This shield closes a servo motor's housing at the rear, carries the shaft's rear bearing and takes the encoder. Measure from the housing's rear face and the axis; seen from behind, x is right, y up.

- Housing: 80 square, corners cut back to 27 from the axis; bore 75, free 6.2 deep.
- Bearing 12 x 32 x 10, held both ways, its rear face 9 behind. It brings 90 N across and 70 N rearward.
- Encoder cover: seated 14 behind, bore 67, 6.5 deep, four M4 screws at (±22, ±35).
- Four M4 tie screws at (±35, ±22) pass through, 1.8 kN each; the cover lies over their heads, 7 across and 4 high.
- Encoder arm: two M3 x 8 screws at (±24, 0), also 14 behind.
- Cable grommet for a 15 x 8 slot in a 4 mm wall: radius 25.8, 112.5° from x, long side tangential.

Both joints are IP65. We need 6,000 a year.

Two spigots, a bearing seat and a ribbed wall in one piece suit a die casting in A380, turned where it fits. The front spigot is 74.96 across and the rear one 66.96, each 0.04 under its bore and 6 long, so neither bottoms. Each has a groove 2 wide and 1.15 deep, in which a 1.5 O-ring is squeezed by 22%.

The bearing goes in from the front against a shoulder bored to 27. That shoulder takes the steady 70 N; a circlip in a 33.7 groove holds the other way.

The wall is 4 thick for the grommet. Eight ribs in front of it tie the bearing's hub to the rim. The two on the x axis are 6 wide at their front edge and thicken towards the wall, because the M3 threads are 8.4 deep and the wall alone can't hold them. The cable slot falls midway between two ribs.

The tie screws' heads sink 4.2 deep, so they lie 0.2 below the cover's seat.

CAD program (FreeCAD, mm):

```python
"""Rear shield. z runs rearward from the motor's front flange face, so the housing's rear face lies at z = 195."""

import math
import FreeCAD as App
import Part
from FreeCAD import Vector

STOCK = 0.6  # left on cast faces that are machined
CAST_R = 0.8
SPIGOT_PLAY = 0.04
REAR_BEARING = (12, 32, 10)  # 6201-2Z/C3, greased for life for 150 C: bore, outside, width
BODY, FLAT_HALF, RELIEF_R, BODY_EDGE_R = 80, 27, 6.6, 2.5
HOUSING_REAR = 195
SHIELD_REAR = 209
SPIGOT_L = 6
GROOVE_W = 2
GROOVE_DEEP = 1.15
GROOVE_LAND = 1.5
LOBE = (35, 22)  # screws stand in the body's lobes
TIE_SPOTS = [(sx * LOBE[0], sy * LOBE[1]) for sx in (-1, 1) for sy in (-1, 1)]
COVER_SPOTS = [(sx * LOBE[1], sy * LOBE[0]) for sx in (-1, 1) for sy in (-1, 1)]
TIE_SINK = 4.2
TIE_SINK_D = 7.5
REAR_BEARING_Y, REAR_HUB_FRONT, SHIELD_WEB, SHIELD_BORE = 194, 190, 4, 27
CLIP_GROOVE_D, CLIP_GROOVE_W = 33.7, 1.3  # DIN 472 32 x 1.2
COVER_BORE = 67
NOSE_BORE = 61.6
ARM_SPOTS = [(-24, 0), (24, 0)]
LEAD_HOLE, LEAD_SLOT, LEAD_R, LEAD_ANGLE = 8, 15, 25.8, 112.5  # the encoder cable passes the rear shield with its plug on
THREADS = {3: (0.5, 3.4), 4: (0.7, 4.5), 5: (0.8, 5.5)}
ARM_DEEP = 8.4
STATOR_D = 75


def tan(degrees):
    return math.tan(math.radians(degrees))


def polar(radius, degrees):
    return radius * math.cos(math.radians(degrees)), radius * math.sin(math.radians(degrees))


def turn(point, degrees):
    """The point (x, y) or (x, y, radius), turned about the origin."""
    c, s = polar(1, degrees)
    return (point[0] * c - point[1] * s, point[0] * s + point[1] * c, *point[2:])


def at_level(spots, z):
    return [Vector(x, y, z) for x, y in spots]


def corner_arcs(points):
    """For each corner (x, y) or (x, y, radius) of a closed outline: where its arc starts, its middle and its end."""
    arcs = []
    for before, point, after in zip([points[-1], *points], points, [*points[1:], points[0]]):
        at, radius = Vector(*point[:2], 0), point[2] if len(point) > 2 else 0
        if not radius:
            arcs.append((at, at, at))
            continue
        back, on = (Vector(*before[:2], 0) - at).normalize(), (Vector(*after[:2], 0) - at).normalize()
        half = back.getAngle(on) / 2
        reach = radius / math.tan(half)
        arcs.append((at + back * reach, at + (back + on).normalize() * (radius / math.sin(half) - radius), at + on * reach))
    return arcs


def profile(points):
    """A closed wire in XY through corners (x, y) or (x, y, radius)."""
    arcs = corner_arcs(points)
    edges = []
    for (start, middle, end), (onward, _, _) in zip(arcs, [*arcs[1:], arcs[0]]):
        if (end - start).Length > 1e-6:
            edges.append(Part.Arc(start, middle, end).toShape())
        if (onward - end).Length > 1e-6:
            edges.append(Part.LineSegment(end, onward).toShape())
    return Part.Wire(edges)


def rectangle(width, length, radius):
    """The corners of a rounded rectangle."""
    return [(sx * width / 2, sy * length / 2, radius) for sx, sy in ((1, -1), (1, 1), (-1, 1), (-1, -1))]


def grown(points, by):
    """An anticlockwise outline, moved outward."""
    corners = []
    for before, point, after in zip([points[-1], *points], points, [*points[1:], points[0]]):
        here = Vector(*point[:2], 0)
        a, b = (here - Vector(*before[:2], 0)).normalize(), (Vector(*after[:2], 0) - here).normalize()
        out = Vector((a + b).y, -(a + b).x, 0) * (by / (1 + a.dot(b)))
        radius = point[2] if len(point) > 2 else 0
        corners.append((point[0] + out.x, point[1] + out.y, radius and max(radius + by * math.copysign(1, a.cross(b).z), 0.2)))
    return corners


def drafted(points, start, end, draft):
    """A prism from one level to another, which narrows by the draft on its way (or widens, if that is negative)."""
    first = profile(points).translated(Vector(0, 0, start))
    last = profile(grown(points, -abs(end - start) * tan(draft))).translated(Vector(0, 0, end))
    return Part.makeLoft([first, last], True, True)


def revolved(points):
    """A section through (radius, z) corners, revolved about z."""
    section = Part.Face(profile(points).rotated(Vector(0, 0, 0), Vector(1, 0, 0), 90))
    return section.revolve(Vector(0, 0, 0), Vector(0, 0, 1), 360)


def oblong(span, width, z):
    """A slot's outline along x, `span` between its centres."""
    x, r = span / 2, width / 2
    return Part.Face(Part.Wire([
        Part.LineSegment(Vector(-x, -r, z), Vector(x, -r, z)).toShape(),
        Part.Arc(Vector(x, -r, z), Vector(x + r, 0, z), Vector(x, r, z)).toShape(),
        Part.LineSegment(Vector(x, r, z), Vector(-x, r, z)).toShape(),
        Part.Arc(Vector(-x, r, z), Vector(-x - r, 0, z), Vector(-x, -r, z)).toShape(),
    ]))


def drill_depth(size, deep):
    """A blind thread's tap hole runs two pitches past it."""
    return deep + 2 * THREADS[size][0] + 0.2


def tapped(size, deep):
    """A blind tapped hole that goes down from z = 0."""
    core, end = (size - THREADS[size][0]) / 2, drill_depth(size, deep)
    return revolved([(0, 0), (size / 2, 0), (size / 2, -deep), (core, -deep), (core, -end), (0, -end - core * tan(31))])


def sector_pocket(start, end, inner, outer, ribs, mouth, floor):
    """A cast pocket between two radial ribs, of which `ribs` gives half the widths."""
    (near_a, far_a), (near_b, far_b) = [[turn((math.sqrt(r**2 - half**2), side * half, 2), a) for r in (inner + 1.4, outer)] for a, half, side in zip((start, end), ribs, (1, -1))]
    middle = math.degrees(math.atan2(far_a[1] + far_b[1], far_a[0] + far_b[0]))
    crown = (*polar(outer + 0.0017 * math.dist(far_a[:2], far_b[:2]) ** 2, middle), outer - 5)
    pocket = drafted([near_a, far_a, crown, far_b, near_b], mouth, floor, 3.2 if abs(mouth - floor) < 12 else 2.6)
    return pocket.makeFillet(1, [e for e in pocket.Edges if abs(e.CenterOfMass.z - floor) < 1e-6])


def ring_groove(diameter, start):
    """Corners of an O-ring groove in a spigot."""
    r = diameter / 2
    return [(r, start), (r - GROOVE_DEEP, start), (r - GROOVE_DEEP, start + GROOVE_W), (r, start + GROOVE_W)]


def body_corners():
    half, flat = BODY / 2, FLAT_HALF
    quarter = [(half, flat, BODY_EDGE_R), (flat, flat, RELIEF_R), (flat, half, BODY_EDGE_R)]
    return [turn(p, 90 * k) for k in range(4) for p in quarter]


SPIGOT_D = STATOR_D - SPIGOT_PLAY
COVER_SPIGOT_D = COVER_BORE - SPIGOT_PLAY
REAR_SPIGOT_END = HOUSING_REAR - SPIGOT_L
COVER_SPIGOT_END = SHIELD_REAR + SPIGOT_L
LEAD_PLACE = App.Placement(Vector(*polar(LEAD_R, LEAD_ANGLE), 0), App.Rotation(Vector(0, 0, 1), LEAD_ANGLE - 90))


def rear_shield_casting():
    front, rear = HOUSING_REAR - STOCK, SHIELD_REAR + STOCK
    tip, end, web, ribs = REAR_SPIGOT_END - STOCK, COVER_SPIGOT_END + STOCK, SHIELD_REAR - SHIELD_WEB, HOUSING_REAR + 1
    seat, shoulder = REAR_BEARING[1] / 2 - 0.3, REAR_BEARING_Y + REAR_BEARING[2] - 0.5
    casting = drafted(body_corners(), front, rear, 1.3)
    casting = casting.fuse(revolved([(0, tip), (SPIGOT_D / 2 + 0.4, tip), (SPIGOT_D / 2 + 0.65, front), (0, front)]))
    casting = casting.fuse(revolved([(0, rear), (COVER_SPIGOT_D / 2 + 0.65, rear), (COVER_SPIGOT_D / 2 + 0.4, end), (0, end)]))
    casting = casting.removeSplitter()
    casting = casting.cut(revolved([(0, tip), (35.3, tip), (35, ribs, CAST_R), (19.8, ribs, CAST_R), (19.5, REAR_HUB_FRONT, 1), (seat, REAR_HUB_FRONT), (seat - 0.6, shoulder, 0.8),
                                    (SHIELD_BORE / 2 - 0.3, shoulder), (SHIELD_BORE / 2 - 0.7, rear), (30, rear, 0.8), (30.5, end), (0, end)]))
    for start in range(0, 360, 45):  # ribs are left between the pockets; two are wide, for the screws of the torque arm
        casting = casting.cut(sector_pocket(start, start + 45, 20.3, 34.8, [1.3 if a % 180 else 3 for a in (start, start + 45)], ribs - 1, web))
    for spot in at_level(TIE_SPOTS, front):
        casting = casting.cut(Part.makeCone(1.5, 2.1, rear - front, spot))
    for spot in at_level(COVER_SPOTS, front):
        casting = casting.cut(Part.makeCone(1, 1.6, rear - front, spot))
    lead = drafted(rectangle(LEAD_SLOT - 0.6, LEAD_HOLE - 0.6, 3.6), web - 1, rear, 5)
    return casting.cut(lead.transformed(LEAD_PLACE.toMatrix()))


spigot, nose, seat = SPIGOT_D / 2, COVER_SPIGOT_D / 2, REAR_BEARING[1] / 2
shoulder, groove = REAR_BEARING_Y + REAR_BEARING[2], REAR_BEARING_Y - CLIP_GROOVE_W
shield = rear_shield_casting()
shield = shield.cut(revolved([(60, REAR_SPIGOT_END - 2), (30, REAR_SPIGOT_END - 2), (30, REAR_SPIGOT_END), (spigot - 0.6, REAR_SPIGOT_END), (spigot, REAR_SPIGOT_END + 0.6),
                              *ring_groove(SPIGOT_D, HOUSING_REAR - GROOVE_LAND - GROOVE_W), (spigot, HOUSING_REAR), (60, HOUSING_REAR)]))
shield = shield.cut(revolved([(0, REAR_HUB_FRONT), (seat + 0.6, REAR_HUB_FRONT), (seat, REAR_HUB_FRONT + 0.6), (seat, groove), (CLIP_GROOVE_D / 2, groove),
                              (CLIP_GROOVE_D / 2, REAR_BEARING_Y), (seat, REAR_BEARING_Y), (seat, shoulder), (SHIELD_BORE / 2, shoulder), (SHIELD_BORE / 2, SHIELD_REAR),
                              (NOSE_BORE / 2, SHIELD_REAR, 0.5), (NOSE_BORE / 2, COVER_SPIGOT_END), (nose - 0.6, COVER_SPIGOT_END), (nose, COVER_SPIGOT_END - 0.6),
                              *ring_groove(COVER_SPIGOT_D, SHIELD_REAR + GROOVE_LAND)[::-1], (nose, SHIELD_REAR), (60, SHIELD_REAR), (60, COVER_SPIGOT_END + 2),
                              (0, COVER_SPIGOT_END + 2)]))
for x, y in TIE_SPOTS:
    shield = shield.cut(Part.makeCylinder(THREADS[4][1] / 2, SHIELD_REAR - HOUSING_REAR, Vector(x, y, HOUSING_REAR)))
    shield = shield.cut(Part.makeCylinder(TIE_SINK_D / 2, TIE_SINK, Vector(x, y, SHIELD_REAR - TIE_SINK)))
for spot in at_level(COVER_SPOTS, HOUSING_REAR):
    shield = shield.cut(Part.makeCylinder(2, SHIELD_REAR - HOUSING_REAR, spot))
for spot in at_level(ARM_SPOTS, SHIELD_REAR):
    shield = shield.cut(tapped(3, ARM_DEEP).translated(spot))
lead = oblong(LEAD_SLOT - LEAD_HOLE, LEAD_HOLE, SHIELD_REAR).extrude(Vector(0, 0, -SHIELD_WEB - 1))
shield = shield.cut(lead.transformed(LEAD_PLACE.toMatrix()))

result = shield
Part.show(result)
```
